- Two of these space twelve upright copper bars in front of a transformer's coils, one near their feet and one near their tops.
- Datum: the middle of the bar row. Each bar is 15.9 mm thick along the row and 101.6 mm deep. Four stand at ±47.5 and ±142.5 mm about each of −560, 0 and 560 mm. They enter endwise.
- Behind the row, the flat flange of a steel core clamp begins at 154.8 mm and meets its web at 218 mm. It has M10 threads at 183 mm, ±240 and ±320 mm along the row.
- Bands 30 mm wide run round the clamp at ±280 mm. Their front faces lie at 152.8 mm.
- Short circuit: an estimated 23 kN/m pushes a bar sideways; 0.21 m of it bears here, 4.8 kN.
- Mineral oil up to 85 °C.
- 120 a year.

Bars with opposite currents push each other apart, so each needs its own closed slot in one continuous piece. The rail is 20 mm laminated pressboard, which insulates in oil. The router cuts slots and outline, and 120 a year need no tool.

The slots are 16.5 mm wide, 0.3 mm more than the bar on each side. Their round ends begin where the bar ends, so its square corners fit.

The weakest place is the strip outside the last slot, 31.8 mm wide over a slot 118 mm long. Taken as a simple beam, loaded over the bar's 102 mm, it sees 4,800 × (2 × 118 − 102)/8 = 80 N·m, or 24 MPa.

Two tabs reach back onto the clamp's flange, each with two 11 mm holes. A notch 40 mm wide between the holes straddles the band with 5 mm to spare in front and at the sides, and 2.9 mm at the band's corners, where the notch is rounded to 10 mm, so the rail never chafes the band.

The model, in build123d:

```python
"""Riser rail."""

from build123d import *

CLEAR = {3: 3.4, 4: 4.5, 5: 5.5, 6: 6.6, 8: 9, 10: 11, 12: 13.5, 16: 18, 20: 22}
CORE_Y = 30
LEG_PITCH = 560
PACKETS = [(250, 70), (230, 120), (200, 166), (165, 200), (120, 230)]  # strip width, stack over it: 47,410 mm2 in a 260 circle
CORE_T = PACKETS[-1][1]
LEG_XS = (-LEG_PITCH, 0, LEG_PITCH)
CLAMP_W = 76.2
CLAMP_BOARD_T = 12
CLAMP_BOLT_Y = 175
CLAMP_Y = CORE_T / 2 + CLAMP_BOARD_T
BAND_X, BAND_W, BAND_T, BAND_ROOM = LEG_PITCH / 2, 30, 2, 5  # resin-glass tape; no bolt passes through the core
RAIL_BOLT_XS = (-320, -240, 240, 320)
BAR_PITCH = 95
BAR_Y = -328
RISER_W = 101.6
RAIL_T = 20
RISER_OFFSETS = [(k - 1.5) * BAR_PITCH for k in range(4)]
RISER_XS = [x + dx for x in LEG_XS for dx in RISER_OFFSETS]
RAIL_SLOT = 16.5


def outline(points, plane=Plane.XY):
    """A closed sketch through (u, v) corners; (u, v, r) is rounded."""
    with BuildSketch(plane) as sketch:
        turn = sum(a[0] * b[1] - a[1] * b[0] for a, b in zip(points, points[1:] + points[:1]))
        Polygon(*[p[:2] for p in (points if turn > 0 else points[::-1])], align=None)
        for u, v, r in [p for p in points if len(p) == 3]:
            fillet(sketch.vertices().sort_by_distance((u, v, 0))[0], r)
    return sketch.sketch


def drill(places, d, depth):
    """Holes in the part being built, each going in against the z of its place."""
    with Locations(*places):
        Cylinder(d / 2, depth, align=(Align.CENTER, Align.CENTER, Align.MAX), mode=Mode.SUBTRACT)


def band_notch(x, tip, root):
    """The corners, from left to right, by which a rail's tab straddles a yoke band."""
    half = BAND_W / 2 + BAND_ROOM
    return [(x - half, tip), (x - half, root), (x + half, root), (x + half, tip)]


end, reach = RISER_XS[-1] + 40, CORE_Y - CLAMP_BOLT_Y - BAR_Y
notch = band_notch(BAND_X, reach + 30, CORE_Y - CLAMP_Y - CLAMP_W - BAND_T - BAND_ROOM - BAR_Y)
tab = [(*p, 10) for p in [(RAIL_BOLT_XS[3] + 35, 85), (RAIL_BOLT_XS[3] + 35, reach + 30), *notch[::-1], (RAIL_BOLT_XS[2] - 35, reach + 30), (RAIL_BOLT_XS[2] - 35, 85)]]
half = [(end, -85, 10), (end, 85, 10), *tab]
with BuildPart() as part:
    extrude(outline(half + [(-x, y, r) for x, y, r in half[::-1]]), RAIL_T)
    with BuildSketch():
        with Locations(*[(x, 0) for x in RISER_XS]):
            SlotCenterToCenter(RISER_W, RAIL_SLOT, rotation=90)
    extrude(amount=RAIL_T, mode=Mode.SUBTRACT)
    drill([(x, reach, RAIL_T) for x in RAIL_BOLT_XS], CLEAR[10], RAIL_T)

result = part.part
```
